Two satellite antennas stand on posts beside the drone's front arms, clear of the body. This bracket holds one post out from the underside of the centre frame.

Put the datum at the post's axis. The frame's plate is 3 mm thick, and its fixing points for M4 screws lie 151 and 173 mm behind the post, in line with it. The plate ends about 10 mm in front of the nearer one. The post's foot is 14 mm across and stands level with the plate's underside. A stud, M8 and 12 mm long, points down from it and takes a nut 4 mm high.

Post, disc and antenna weigh about 0.1 kg together. Allow for 10 g in shocks, and for rain. The antenna should not nod. With 60 aircraft a year we need 120.

Foot and fixing points lie in one plane, so a flat strip does the job: laser-cut 6061, with no bends.

The strip is 20 mm wide with round ends, which leaves 3 mm beyond the post's foot on each side. Its thickness is 6 mm. Together with the 4 mm nut that uses 10 of the stud's 12 mm. In a 10 g shock the section through the nearer screw hole sees 0.1 × 98 × 0.151 = 1.5 N m over 93 mm³, or 16 MPa. Strength would allow less, but stiffness goes with the cube of thickness, and a 3 mm strip would let the antenna nod eight times as far.

There are three holes: 8.4 mm for the stud and two of 4.5 mm for the screws. The two screws, 22 mm apart, also fix the strip's direction, so it needs no other locating feature.

CAD program (CadQuery, mm):

```python
"""GNSS arm."""

import cadquery as cq

CLEARANCE = {3: 3.4, 4: 4.5, 5: 5.5}
GNSS_ALONG = 413
GNSS_SCREWS = (240, 262)
GNSS_W = 20
GNSS_T = 6

strip = (
    cq.Workplane("XY")
    .center((GNSS_SCREWS[0] - GNSS_ALONG) / 2, 0)
    .slot2D(GNSS_ALONG - GNSS_SCREWS[0] + GNSS_W, GNSS_W)
    .extrude(GNSS_T)
)

screws = (
    cq.Workplane("XY")
    .pushPoints([(x - GNSS_ALONG, 0) for x in GNSS_SCREWS])
    .circle(CLEARANCE[4] / 2)
    .extrude(GNSS_T)
)
antenna = cq.Workplane("XY").circle(8.4 / 2).extrude(GNSS_T)

result = strip.cut(screws).cut(antenna)
```
